- This piece joins a small robot gripper to the servo that rolls it.
- Datum: the roll axis, and the front face of the servo's horn.
- Horn: nylon, two arms, a 2.2 mm hole 7 mm to each side of the axis. An M2 screw on the axis holds the horn on its shaft and should clamp this piece too.
- The gripper's two decks are 3 mm thick and lie level, their inner faces 5 mm above and below the axis. Each has a slot 12.25 mm wide, reaching from the horn's face to about 3.1 mm ahead of it.
- Posts between the decks leave 22 mm of width.
- Load: 250 g held 66 mm ahead of the horn, so 0.16 N m of bending; 0.12 N m of twist at stall.
- 150 a year, indoors.

The slots in the decks suit a 3 mm plate standing upright, so this is a laser-cut piece of 3 mm acrylic lying flat against the horn.

Its body is 20 mm wide, which fits between the posts, and 10 mm high, so that both decks seat on its edges. A tab 12 mm wide passes through each deck and ends flush. The tabs carry the bending as a pair of opposed forces: 0.16 N m over 13 mm is about 12 N each.

Three 2.2 mm holes lie in a row. The outer two bolt the plate to the horn's arms, and at stall each takes 0.12 / 0.014 = 8.6 N. The middle one takes the shaft screw, which clamps plate and horn together.

That row is also the weakest section. With 13.4 mm of acrylic left across it, the load bends it to about 4 MPa, far below the roughly 70 MPa at which cast sheet breaks.

The model, in build123d:

```python
"""Gripper back."""

from build123d import *

SHEET = 3
M2_HOLE = 2.2
GRIP_STANDOFF = 10
MICRO_HORN_R = 7
BACK_W = 20
BACK_TAB = 12


def holes(d, *points):
    with Locations(*points):
        Circle(d / 2, mode=Mode.SUBTRACT)


with BuildPart() as plate:
    with BuildSketch():
        Rectangle(BACK_W, GRIP_STANDOFF)
        Rectangle(BACK_TAB, GRIP_STANDOFF + 2 * SHEET)
        holes(M2_HOLE, (0, 0), (-MICRO_HORN_R, 0), (MICRO_HORN_R, 0))
    extrude(amount=SHEET)

result = plate.part
```
